Each driven axle of a heavy cart turns in two bearings, one at either side of its wheels. The wheel set is lifted into slotted cheeks from below, and a housing is then slid over each bearing from outside. Forty a year.

Distances are along the axle from the middle of the wheel set:
- bearing: 160 outside, 48 wide, from 185 to 233; its outer ring stands still and must slide in by hand;
- cheek: inner face at 178, bore 200, outer seat at 208 in a recess 272 across, with a 0.9 shim on it;
- cheek threads: M16 on a 117.5 radius, at five of six 60 degree places; the sixth, straight down, is lost to a slot 164 wide;
- axle: 90 in diameter; a seal or cap, 110 x 12, closes the outside;
- a sprocket hub starts at 258.

Load: up to 111 kN across the axis, from wheels and chain together. Dust and chain oil.

Everything that matters is round and must be concentric, so the housing is turned from C45; only the screw holes are drilled afterwards.

A 199.94 spigot enters the cheek and carries the load directly: 111 kN over 200 x 28 is 20 MPa. The bearing's middle, at 209, lies 15 outside the middle of this seat, so the load also tilts the housing, with 1.7 kN m. The flange and the five screws take that: if the two lowest screws, 194 from the flange's top edge, took it alone, each would pull 4.3 kN, against some 115 kN of preload in a tightened M16 of grade 10.9. The screws' 17.5 holes go through a flange 270 across and 26 thick, with the bottom place left out.

The bearing's bore is 160.04, a sliding fit over the standing ring. It ends in a shoulder of 146 bore at 233, which limits the ring's float. About 20 of wall remains round the bearing.

Outside the flange a 170 neck holds the seal in a 110 bore, with a 100 opening behind it that clears the axle. The neck ends at 252, 6 short of the sprocket.

CAD program (OpenSCAD, mm):

```openscad
// Bearing housing. z runs outward along the axle, from the middle of the wheel set; -y is down.

$fn = 240;

eps = 0.1;

FOIL = 0.91;
LEAD_IN = 1;  // chamfer on seats, bores and shaft ends
TYRE_W = 160;
TWIN = 85;
BEARING_BORE = 90;
BEARING_D = 160;
BEARING_SHOULDER = 146;
SPACER_L = 20;
SEAL_W = 12;
AXLE_BEARING_W = 48;  // sealed spherical roller bearing 22218-2RS: it aligns itself in the welded cheeks, and doesn't spread them
WHEEL_OUT = TWIN + TYRE_W / 2;
BEARING_BACK = WHEEL_OUT + SPACER_L + AXLE_BEARING_W;
CHEEK_IN = 178;
CHEEK_SEAT = 30;
HOUSING_IN = 180;
HOUSING_END = 252;
HOUSING_SPIGOT = 200;
HOUSING_FLANGE = 270;
HOUSING_FLANGE_T = 26;
HOUSING_NECK = 170;
HOUSING_SCREW_R = 117.5;
HOUSING_SCREWS = 5;
NECK_SEAL = 110;
HOUSING_BORE = BEARING_D + 0.04;  // G7: the housing slides over the standing ring

function circle_of(radius, count, start = 0) =
    [for (k = [0 : count - 1]) radius * [cos(start + 360 * k / count), sin(start + 360 * k / count)]];

function unit(v) = v / norm(v);

// Half the section of a round piece. steps and bores: [diameter, from, to], rising along z; every outside corner has a lead-in.
module lathe_section(steps, bores) {
    corners = concat(
        [for (s = steps) for (z = [s[1], s[2]]) [s[0] / 2, z]],
        [for (i = [len(bores) - 1 : -1 : 0]) for (z = [bores[i][2], bores[i][1]]) [bores[i][0] / 2, z]]
    );
    n = len(corners);
    polygon([
        for (i = [0 : n - 1])
            let (
                here = corners[i],
                a = here - corners[(i + n - 1) % n],
                b = corners[(i + 1) % n] - here,
                outside = cross(a, b) > 0 && min(norm(a), norm(b)) > 2.2 * LEAD_IN
            )
            for (p = outside ? [here - unit(a) * LEAD_IN, here + unit(b) * LEAD_IN] : [here]) p
    ]);
}

module holes(diameter, places) {
    for (p = places)
        translate(p) circle(d = diameter);
}

HOUSING_HOLES = [for (k = [0 : HOUSING_SCREWS - 1]) circle_of(HOUSING_SCREW_R, HOUSING_SCREWS + 1, -30)[k]];
HOUSING_FACE = CHEEK_IN + CHEEK_SEAT + FOIL;
HOUSING_BACK = HOUSING_FACE + HOUSING_FLANGE_T;

module housing() {
    difference() {
        rotate_extrude()
            lathe_section(
                [[HOUSING_SPIGOT - 0.06, HOUSING_IN, HOUSING_FACE],
                 [HOUSING_FLANGE, HOUSING_FACE, HOUSING_BACK],
                 [HOUSING_NECK, HOUSING_BACK, HOUSING_END]],
                [[HOUSING_BORE, HOUSING_IN, BEARING_BACK],
                 [BEARING_SHOULDER, BEARING_BACK, BEARING_BACK + 4],
                 [BEARING_BORE + 10, BEARING_BACK + 4, HOUSING_END - SEAL_W],
                 [NECK_SEAL, HOUSING_END - SEAL_W, HOUSING_END]]
            );
        translate([0, 0, HOUSING_FACE - eps])
            linear_extrude(HOUSING_FLANGE_T + 2 * eps)
                holes(17.5, HOUSING_HOLES);
    }
}

housing();
```
